This housing holds the gears of a floor robot's scrubbing roller and closes the left end of its wet chamber.

Datum: roller axis, and the motor's mounting plane, outboard positive.
- Shafts at 0, 20 and 38.9 mm on a line that rises 33.5° forward. The middle one is a fixed 3 mm pin.
- Motor, inboard, at the last: 10 mm spigot, two M2.5 holes 16 mm apart.
- Output: bearing 5 x 11 x 5 from -2 to 3; lip seal 7 x 11 x 2 inboard of it.
- Gears lie between 2.7 and 13.8; the output gear is 28.2 mm across, the middle one 30.3.
- Chamber's edge: an arch, radii 22 and 24 mm, leaning 3° inboard at the top, at -3.6 at axis height. Below it, a trough: floor 16.5 mm under the axis, from 18.4 mm behind to 8.6 ahead, then 30° up.
- A chassis post for a 2.6 mm screw: 3 mm behind the axis, 30 above, at -20.6.
- Lid: 2 mm thick, on the rim at 13.9, held by three 2.2 mm screws. Its own foot takes a second 2.6 mm screw to the chassis, 27 mm ahead of the axis, 3 above, at 20.9.

Peak torque 0.2 N m. 20,000 a year.

One moulding serves as gearbox and chamber wall, so only one joint has to be sealed against the chassis. PA6-GF30 holds the shaft distances under 200 / 13.6 = 15 N of tooth load.

The box follows the three shafts with walls of about 1.6 mm and a 2.6 mm floor. The output gear keeps about 0.4 mm to the wall. Bearing and seal share one 10.96 mm bore in a boss on the wet side, so they line up. The bore ends at -4, so the 2 mm seal fills it up to -2 and the bearing seats on the seal. With a bore only 0.5 mm deeper, a bearing pressed home would bring the output gear against the middle one. The seal must be one with a steel ring, since plain rubber would give under the press.

Round the box a 2 mm wall covers the arch and fills the trough, 0.4 mm clear of it. Its rim leans 3° like the chamber's edge and stays 2.7 mm from it, so a 4 mm foam gasket is squeezed evenly, by a third.

A level tab, 2.2 mm thick with an open slot, reaches inboard to the chassis post. Three cored screw holes take the lid, and a shallow ring in the floor clears the gate mark of the middle gear.

CAD program (FreeCAD, mm):

```python
"""Drive case. Z points outboard from the motor's mounting plane; X runs from the roller's axis along the line of shafts, so the part lies turned by 33.5 degrees from the brief's level.
Places in the robot (X forward, Y left, Z up), such as ROLLER_X and DRIVE_FEET, are brought here by DRIVE.inverse()."""

import FreeCAD as App
import Part
from FreeCAD import Vector
from math import acos, cos, degrees, hypot, radians, sin, tan

SIDES = (-1, 1)
WALL = 3
THIN = 2
RIB = 1.6
DRAFT = 0.6
SHUT = 3  # the lean of the chamber's open end, in degrees
COVE = 1
WALL_COVE = 1.2
CLEAR = 2.9
SMALL_PILOT = 1.75
BELLY = 10
SEAM = 30
TOP = 90
REAR = -106.6
FLOOR = BELLY + WALL
CASE_FLOOR = 2.6
BEARINGS_AT = (-2, 11.5)
IDLER_HUB = 1.6
IDLER_SHOULDER = 3.1
ROLLER_X = -85
ROLLER_D = 42
ROLLER_Z = ROLLER_D / 2
HOOD_R, HOOD_Y = ROLLER_D / 2 + 1, (-131, 108.1)
CHEEK_LOW = 3
CHEEK_TOE = -76
CHEEK_SLOPE = 30
CHEEK_WALL = 1.5
DRIVE_Y, DRIVE_ANGLE, DRIVE_RIM = 110.6, 33.5, 13.9
ROLLER_STAGES = [(0.8, 34, 16), (0.7, 42, 12)]
ROLLER_SHAFTS = [sum(m * (a + b) / 2 for m, a, b in ROLLER_STAGES[:k]) for k in range(3)]
ROLLER_IDLER_PIN = 3
ROLLER_MOTOR_HOLES = 16
DRIVE_CASE_SCREWS = [(3, -17.8), (34, -16.4), (34, 16.4)]
DRIVE_FEET = [(-88, 90, 51), (-58, 131.5, 24)]
DRIVE_GASKET_GAP = 2.7

X_AXIS, Y_AXIS, Z_AXIS = Vector(1, 0, 0), Vector(0, 1, 0), Vector(0, 0, 1)


def lean(height):
    return height * tan(radians(DRAFT))


def poly(points, y=0):
    """A closed side view through (x, z) corners, drawn at y; (x, z, r) rounds that corner."""
    spots, corners = [Vector(p[0], y, p[1]) for p in points], []
    for k, p in enumerate(points):
        here = spots[k]
        if len(p) < 3:
            corners.append([here])
            continue
        back = (spots[k - 1] - here).normalize()
        on = (spots[(k + 1) % len(spots)] - here).normalize()
        half = back.getAngle(on) / 2
        run = p[2] / tan(half)
        middle = here + (back + on).normalize() * (p[2] / sin(half) - p[2])
        corners.append([here + back * run, middle, here + on * run])
    edges = []
    for corner, after in zip(corners, corners[1:] + corners[:1]):
        if len(corner) == 3:
            edges.append(Part.Arc(*corner).toShape())
        if (after[0] - corner[-1]).Length > 1e-6:
            edges.append(Part.LineSegment(corner[-1], after[0]).toShape())
    return Part.Wire(edges)


def polar(r, angle, x, z):
    return Vector(x + r * cos(radians(angle)), r * sin(radians(angle)), z)


def lobes(*circles, z=0):
    """The taut outline round circles (x, radius) that stand in a row along X."""
    turns = [degrees(acos((a[1] - b[1]) / (b[0] - a[0]))) for a, b in zip(circles, circles[1:])]
    inner = range(1, len(circles) - 1)
    arcs = [(*circles[-1], -turns[-1], turns[-1])]
    arcs += [(*circles[k], turns[k], turns[k - 1]) for k in reversed(inner)]
    arcs += [(*circles[0], turns[0], 360 - turns[0])]
    arcs += [(*circles[k], -turns[k - 1], -turns[k]) for k in inner]
    edges = []
    for (x, r, a0, a1), (x2, r2, b0, _) in zip(arcs, arcs[1:] + arcs[:1]):
        edges.append(Part.makeCircle(r, Vector(x, 0, z), Z_AXIS, a0, a1))
        edges.append(Part.LineSegment(polar(r, a1, x, z), polar(r2, b0, x2, z)).toShape())
    return Part.Wire(edges)


def turned(*points, at=(0, 0)):
    """A half section (r, z), revolved about an upright axis."""
    solid = Part.Face(poly(points)).revolve(Vector(0, 0, 0), Z_AXIS, 360)
    solid.translate(Vector(at[0], at[1], 0))
    return solid


def boss(d, z0, z1, at=(0, 0), r=COVE):
    """A round boss of diameter d at its tip z1, which stands on a face at z0 with a round root."""
    root, sunk = d / 2 + lean(abs(z1 - z0)), z0 - (0.3 if z1 > z0 else -0.3)
    return turned((0, sunk), (root + r + 0.1, sunk), (root + r + 0.1, z0), (root, z0, r), (d / 2, z1), (0, z1), at=at)


def bore(d, z0, z1, at=(0, 0), lead=0):
    """A straight hole, with a lead-in chamfer at z0."""
    way = 1 if z1 > z0 else -1
    mouth = [(d / 2 + lead, z0), (d / 2, z0 + way * lead)] if lead else [(d / 2, z0)]
    return turned((0, z0), *mouth, (d / 2, z1), (0, z1), at=at)


def pilot(d, z0, z1, at):
    """A cored hole for a thread-forming screw: it has a lead-in at z0 and narrows toward z1."""
    way = 1 if z1 > z0 else -1
    return turned((0, z0), (d / 2 + 0.3, z0), (d / 2, z0 + 0.3 * way), (d / 2 - lean(abs(z1 - z0)), z1), (0, z1), at=at)


def past_hood(gap=0):
    """What lies to the left of the chamber's leaning open end, or of a plane a gap further left."""
    block = Part.makeBox(110, 80, 50, Vector(-140, -10, -50))
    block.Placement = App.Placement(Vector(0, HOOD_Y[1] + gap, 0), App.Rotation(X_AXIS, 90 + SHUT)).multiply(block.Placement)
    return block


def web_recess(r0, r1, z0, z1, at):
    return turned((r0, z0), (r1, z0), (r1 - 0.1, z1), (r0 + 0.1, z1), at=at)


def motor_seat(x, spigot, holes, screw):
    return [bore(spigot, -1, CASE_FLOOR + 1, (x, 0)), *[bore(screw + 0.3, -1, CASE_FLOOR + 1, (x, s * holes / 2)) for s in SIDES]]


DRIVE = App.Placement(Vector(ROLLER_X, DRIVE_Y, ROLLER_Z), App.Rotation(Y_AXIS, -DRIVE_ANGLE) * App.Rotation(X_AXIS, -90))
SEAL_Z = BEARINGS_AT[0] - 2  # the bore's end; the 2 mm seal fills it up to the bearing, which seats on it


def from_robot(shape):
    return shape.transformed(DRIVE.inverse().toMatrix())


def drive_outline(grow, z):
    return lobes((0, 16.2 + grow), (ROLLER_SHAFTS[1], 17.8 + grow), (ROLLER_SHAFTS[2], 13.4 + grow), z=z)


def drive_prism(grow, z0, z1):
    """A prism that has the outline's size at z0 and narrows toward z1."""
    return Part.makeLoft([drive_outline(grow, z0), drive_outline(grow - lean(abs(z1 - z0)), z1)], True, True)


def end_wall(y, inset=0, room=0.4):
    """Side view of what shuts the chamber's left end, with room in the tub (the trough). The round of the hood (the arch) still has to trim it."""
    d = CHEEK_WALL + room + inset
    low, toe = CHEEK_LOW + d, CHEEK_TOE - d * tan(radians(CHEEK_SLOPE / 2))
    back = REAR + 0.3 + inset
    rear = REAR + WALL + 0.2 + room + inset / cos(radians(DRAFT))
    front = ROLLER_X + HOOD_R - inset
    step, seam, sill = ROLLER_Z + inset, SEAM + room + inset, FLOOR + room + inset
    return poly([
        (back, seam),
        (rear, seam),
        (rear, step),
        (rear + lean(SEAM - step), step),
        (rear + lean(SEAM - low), low, 4 - d),
        (toe, low, 14 - d),
        (front, low + (front - toe) * tan(radians(CHEEK_SLOPE))),
        (front, sill),
        (0, sill),
        (0, TOP),
        (back, TOP),
    ], y)


def wall_side(thick):
    """The end wall with the root of the foot, drawn out from DRIVE_Y."""
    x, _, z = DRIVE_FEET[0]
    wall = Part.Face(end_wall(DRIVE_Y)).extrude(Vector(0, thick, 0))
    wall = wall.common(Part.makeCylinder(HOOD_R + THIN, thick, Vector(ROLLER_X, DRIVE_Y, ROLLER_Z), Y_AXIS))
    root = Part.makeBox(10, thick, z + 2.6 - SEAM, Vector(x - 5, DRIVE_Y, SEAM))
    return from_robot(wall.fuse(root).removeSplitter())


def gasket_rim():
    """A rim that holds the gasket parallel to the hood's edge."""
    rim = Part.makeLoft([end_wall(DRIVE_Y), end_wall(DRIVE_Y - WALL, lean(WALL))], True, True)
    arch = Part.makeCone(HOOD_R + THIN, HOOD_R + THIN - lean(WALL), WALL, Vector(ROLLER_X, DRIVE_Y, ROLLER_Z), Vector(0, -1, 0))
    hollow = Part.makeCone(35 / 2, 35 / 2 + lean(WALL), WALL, Vector(ROLLER_X + 2, DRIVE_Y, ROLLER_Z + 3), Vector(0, -1, 0))
    hollow = hollow.makeFillet(COVE, [e for e in hollow.Edges if all(abs(v.Y - DRIVE_Y) < 1e-3 for v in e.Vertexes)])
    return from_robot(rim.common(arch).cut(hollow).common(past_hood(DRIVE_GASKET_GAP)).removeSplitter())


def foot(at, y_root):
    """A level tab with an open slot for a screw, reaching from a wall of the roller's gearbox."""
    x, y, z = at
    tip = y - 3
    wide = lean(y_root - tip)
    tab = Part.makeWedge(
        x - 4.5, tip, z, z - wide, x - 4.5 - wide,
        x + 4.5, y_root, z + 2.2, z + 2.2 + wide, x + 4.5 + wide,
    )
    slot = Part.Face(lobes((0, CLEAR / 2), (6, CLEAR / 2 + 0.15))).extrude(Vector(0, 0, 5))
    slot.Placement = App.Placement(Vector(x, y, z - 1), App.Rotation(Z_AXIS, -90))
    return from_robot(tab.cut(slot))


def at_height(shape, z):
    """The edges that lie at height z."""
    return [e for e in shape.Edges if all(abs(v.Z - z) < 1e-3 for v in e.Vertexes)]


def make_drive_case():
    height = DRIVE_RIM - THIN
    pegs = [Part.makeCone(2.8, 2.8 - lean(height), height, Vector(x, y, THIN)) for x, y in DRIVE_CASE_SCREWS]
    box = drive_prism(0, THIN, DRIVE_RIM).fuse(pegs).removeSplitter()
    # The upright inside corners between the screws' pegs and the wall
    corners = []
    for e in box.Edges:
        c = e.CenterOfMass
        if e.BoundBox.ZLength > height - 1 and any(hypot(c.x - x, c.y - y) < 3 and abs(c.y - y) > 0.5 for x, y in DRIVE_CASE_SCREWS):
            corners.append(e)
    box = box.makeFillet(WALL_COVE, corners)
    # The floor narrows downward just as the box narrows upward
    floor = box.mirror(Vector(0, 0, THIN), Z_AXIS).common(Part.makeBox(100, 100, DRIVE_RIM, Vector(-30, -50, 0)))
    case = box.fuse(floor).removeSplitter()

    # A round root where the box rises from the end wall
    footed = box.fuse(Part.makeBox(100, 100, 0.3, Vector(-30, -50, THIN - 0.3))).removeSplitter()
    footed = footed.makeFillet(COVE, [e for e in at_height(footed, THIN) if e.Length < 99])
    case = case.fuse(footed.common(wall_side(THIN + COVE))).removeSplitter()

    # The chamber's end wall, with a rim that holds the gasket parallel to the hood's edge
    case = case.fuse([wall_side(THIN), gasket_rim(), foot(DRIVE_FEET[0], DRIVE_Y + 1)]).removeSplitter()

    cavity = drive_prism(-RIB, DRIVE_RIM, CASE_FLOOR)
    case = case.cut(cavity.makeFillet(COVE, at_height(cavity, CASE_FLOOR)))
    case = case.fuse(boss(14.8, 0, SEAL_Z - 1)).removeSplitter()

    idler = (ROLLER_SHAFTS[1], 0)
    tools = [bore(10.96, CASE_FLOOR, SEAL_Z, lead=0.3), bore(8, 0, -10)]  # seat of a 685 bearing and its seal
    tools += motor_seat(ROLLER_SHAFTS[2], 10.1, ROLLER_MOTOR_HOLES, 2.5)
    tools.append(web_recess(ROLLER_IDLER_PIN / 2 + IDLER_HUB - 0.2, ROLLER_IDLER_PIN / 2 + IDLER_SHOULDER + 0.6, CASE_FLOOR, CASE_FLOOR - 0.5, idler))  # clears the idler's gate
    tools.append(bore(2.97, CASE_FLOOR, 0.9, idler, 0.3))
    tools += [pilot(SMALL_PILOT, DRIVE_RIM, THIN + 1, at) for at in DRIVE_CASE_SCREWS]
    for tool in tools:
        case = case.cut(tool)
    return case.removeSplitter()


result = make_drive_case()
Part.show(result)
```
